- Job: hold one plastic gear motor upright on the floor plate of a robot car that pupils build and strip many times.
- Datum: the plate's top face, at the middle of the mount.
- Gearbox: a flat side 18.8 mm thick, with two 3.2 mm through holes one above the other, 2.75 and 20.25 mm above the plate.
- Floor plate: 3 mm acrylic, with two 3.3 mm holes 10 mm apart, in line with the gearbox's side.
- Another deck lies 27 mm above the plate. At the rear wheels an M3 nut 2.4 mm high hangs under it, over the edge of the mount; the nut's screw ends 3.4 mm below the deck, 0.8 mm beside the mount.
- Load: up to 9 N upwards at the wheel, 37 mm out from the gearbox face that meets the mount and 20.6 mm along the plate from the mount's middle; 0.08 N m of motor torque.
- 20,000 a year.

Repeated rebuilding wears threads first, so the mount is aluminium 6061-T6 with its threads cut in the metal. Flat 16 x 6 mm bar, sawn to 24 mm, needs only drilling and tapping, and clears the deck above by 3 mm and the nut under it by 0.6 mm.

Two M3 holes go right through the 6 mm thickness for the gearbox. An M3 x 25 screw passes 18.8 mm of gearbox and fills the whole thread, two diameters deep.

Two more M3 holes enter the foot, tapped 6.5 mm and drilled 8.5 mm. An M3 x 8 through the plate engages 5 mm. They stand 5 mm either side of the lower gearbox hole, which leaves 2 mm of metal between the bores.

The narrow foot is the critical point. The wheel load pries about its inner edge: 9 N x 43 mm / 3 mm = 129 N, or 65 N per screw on average. The wheel's offset along the plate and the motor torque add at most (9 N x 20.6 mm + 80 N mm) / 10 mm = 26.5 N to one screw. That makes about 91 N, which is light for M3 in aluminium.

The part in build123d (millimetres):

```python
"""Motor block."""

from build123d import *

TYRE_R = 33
AXLE_Z = TYRE_R
MOTOR_HOLE_PITCH = 17.5
BLOCK_L, BLOCK_T, BLOCK_H, BLOCK_FOOT_PITCH, BLOCK_TAP, BLOCK_DRILL = 16, 6, 24, 10, 6.5, 8.5
LOWER_TOP = 21.5
UP = (Align.CENTER, Align.CENTER, Align.MIN)
CUT = Mode.SUBTRACT
BLOCK_HOLES = [AXLE_Z - LOWER_TOP + k * MOTOR_HOLE_PITCH / 2 for k in (-1, 1)]

with BuildPart() as block:
    Box(BLOCK_L, BLOCK_T, BLOCK_H, align=UP)
    with Locations(*((0, 0, z) for z in BLOCK_HOLES)):
        Cylinder(1.5, BLOCK_T, rotation=(90, 0, 0), mode=CUT)  # M3 through, for the gearbox
    with GridLocations(BLOCK_FOOT_PITCH, 0, 2, 1):
        Cylinder(1.5, BLOCK_TAP, align=UP, mode=CUT)  # M3, for the deck
        Cylinder(1.25, BLOCK_DRILL, align=UP, mode=CUT)

result = block.part
```
